This is the fixed core of a bicycle freehub, carrying 200 N m at the peak from three pawls to an aluminium shell; 200,000 a year. Heights count outward from the shell's end face. The shell offers a socket 9 mm deep with ten lobe spaces, 23 mm over and 20 mm at the root, shaped by 5 mm rounds. A 15 mm hollow bolt passes through, its head seating at 22.5 mm. Twenty-five 3.175 mm balls run at 5 mm on a 26.1 mm circle. The pawls, 8.4 mm wide from 7.2 mm, have 3 mm round heels at 10.2 mm radius, each thrusting with 6,540 N, and fold inward by 14 degrees inside a 24.8 mm ratchet bore. A 0.6 mm ring spring with a tang lies over them at 12.5 mm. A 1 mm rubber seal sits at 1.6 to 2.6 mm. Shims rest at 15.8 mm, under a cup with an M20 x 1 left-hand thread.

Balls and pawls both need a hard surface over a tough core, so this is 16MnCr5, cold formed, turned, milled, case hardened and ground on the ball track. Each of the ten lobes takes 200,000 / (10 x 10.75) = 1,860 N, about 140 MPa over its flank. Their hollows are cut at 5.4 mm against the socket's 5 mm, so they bear in the middle of the flank and not on an edge. The pawl seats are 3.2 mm round and carry the thrust directly. About 1 mm of wall remains between a seat and the 15.2 mm bore. The pockets are open at the outer end for the cutter and for loading the pawls, which means they interrupt the nose thread. The ring groove's floor is at 10.3 mm radius, and a 2.5 mm radial hole takes the spring's tang. The 24.2 mm core clears the ratchet by 0.3 mm.

The model, in OpenSCAD:

```openscad
// Inner body.

$fn = 96;
eps = 0.01;

THREAD_LEAD = 0.6;
SMALL_BALL = 3.175;
SMALL_RACE = 1.75;
BALL_PLAY = 0.01;
SEAT_D = 29.4;
SMALL_SHIFT = (SMALL_RACE - SMALL_BALL / 2 - BALL_PLAY) / sqrt(2);
SMALL_BALL_R = SEAT_D / 2 - SMALL_RACE + SMALL_SHIFT;
INNER_ROW = 5;
CORE_D = 24.2;
CORE_END = 15.8;
CORE_BORE = 15.2;
BASE_D = 27.6;
FOOT_D = 26;
FOOT_L = 2.6;
NOSE_D = 20;  // M20 x 1, left hand
NOSE_END = 22.5;
SEAL_D = 24.8;
SEAL_GROOVE = 1.1;
LOBES = 10;
SPIGOT_D = 23;
SPIGOT_ROOT = 20;
SPIGOT_L = 9;
SPIGOT_PLAY = 0.03;
HOLLOW_D = 5.4;  // hollows a little flatter than the lobes bear in the middle of the flank
LOBE_PLAY = 0.07;
PAWLS = 3;
PAWL_R = 10.2;
HEEL_D = 3;
PAWL_SEAT_D = 3.2;
POCKET_LIP = 0.6;
POCKET_SUNK = 1.2;
POCKET_FLOOR = 7.1;
RING_AT = 12.5;
RING_GROOVE = 1.1;
RING_FLOOR = 10.3;
TANG_HOLE = 2.5;
TANG_TURN = 70;

function polar(radius, angle, centre) = centre + radius * [cos(angle), sin(angle)];

// The angle at which a ball track reaches r.
function angle_at(r, centre, radius) = acos((r - centre[0]) / radius);

CORE_TRACK = [SMALL_BALL_R + SMALL_SHIFT, INNER_ROW + SMALL_SHIFT];
TRACK_END = angle_at(CORE_D / 2, CORE_TRACK, SMALL_RACE);
RACE_STEPS = 40;
CORE_RACE = [
    for (i = [0:RACE_STEPS])
        polar(SMALL_RACE, 270 + (TRACK_END - 270) * i / RACE_STEPS, CORE_TRACK)
];

// The lobes by which the inner body drives the shell.
module spigot() {
    translate([0, 0, -SPIGOT_L])
        linear_extrude(SPIGOT_L + eps)
            difference() {
                circle(r = SPIGOT_D / 2 - SPIGOT_PLAY);
                for (i = [0:LOBES - 1])
                    rotate(i * 360 / LOBES)
                        translate([(SPIGOT_ROOT + HOLLOW_D) / 2 - LOBE_PLAY, 0])
                            circle(d = HOLLOW_D);
            }
}

module core() {
    rotate_extrude()
        polygon(concat(
            [
                [0, 0],
                [FOOT_D / 2, 0],
                // groove for the rear seal
                [FOOT_D / 2, FOOT_L - SEAL_GROOVE],
                [SEAL_D / 2, FOOT_L - SEAL_GROOVE],
                [SEAL_D / 2, FOOT_L],
                [BASE_D / 2, FOOT_L],
                [BASE_D / 2, CORE_RACE[0][1]]
            ],
            CORE_RACE,
            [
                // groove for the ring spring
                [CORE_D / 2, RING_AT - RING_GROOVE / 2],
                [RING_FLOOR, RING_AT - RING_GROOVE / 2],
                [RING_FLOOR, RING_AT + RING_GROOVE / 2],
                [CORE_D / 2, RING_AT + RING_GROOVE / 2],
                [CORE_D / 2, CORE_END],
                [NOSE_D / 2, CORE_END],
                [NOSE_D / 2, NOSE_END - THREAD_LEAD],
                [NOSE_D / 2 - THREAD_LEAD, NOSE_END],
                [0, NOSE_END]
            ]
        ));
}

// round seats that take the pawls' thrust, and room to fold
module pocket() {
    translate([PAWL_R, 0, POCKET_FLOOR])
        linear_extrude(NOSE_END) {
            circle(d = PAWL_SEAT_D);
            polygon([
                [0, -POCKET_LIP],
                [HEEL_D, -POCKET_LIP],
                [HEEL_D, PAWL_R],
                [-POCKET_SUNK, PAWL_R],
                [-POCKET_SUNK, 1]
            ]);
        }
}

// hole for the ring's tang
module tang_hole() {
    translate([0, 0, RING_AT])
        rotate([0, 90, TANG_TURN])
            cylinder(d = TANG_HOLE, h = CORE_D);
}

difference() {
    union() {
        core();
        spigot();
    }
    translate([0, 0, -SPIGOT_L - eps])
        cylinder(d = CORE_BORE, h = SPIGOT_L + NOSE_END + 2 * eps);
    for (i = [0:PAWLS - 1])
        rotate(i * 360 / PAWLS)
            pocket();
    tang_hole();
}
```
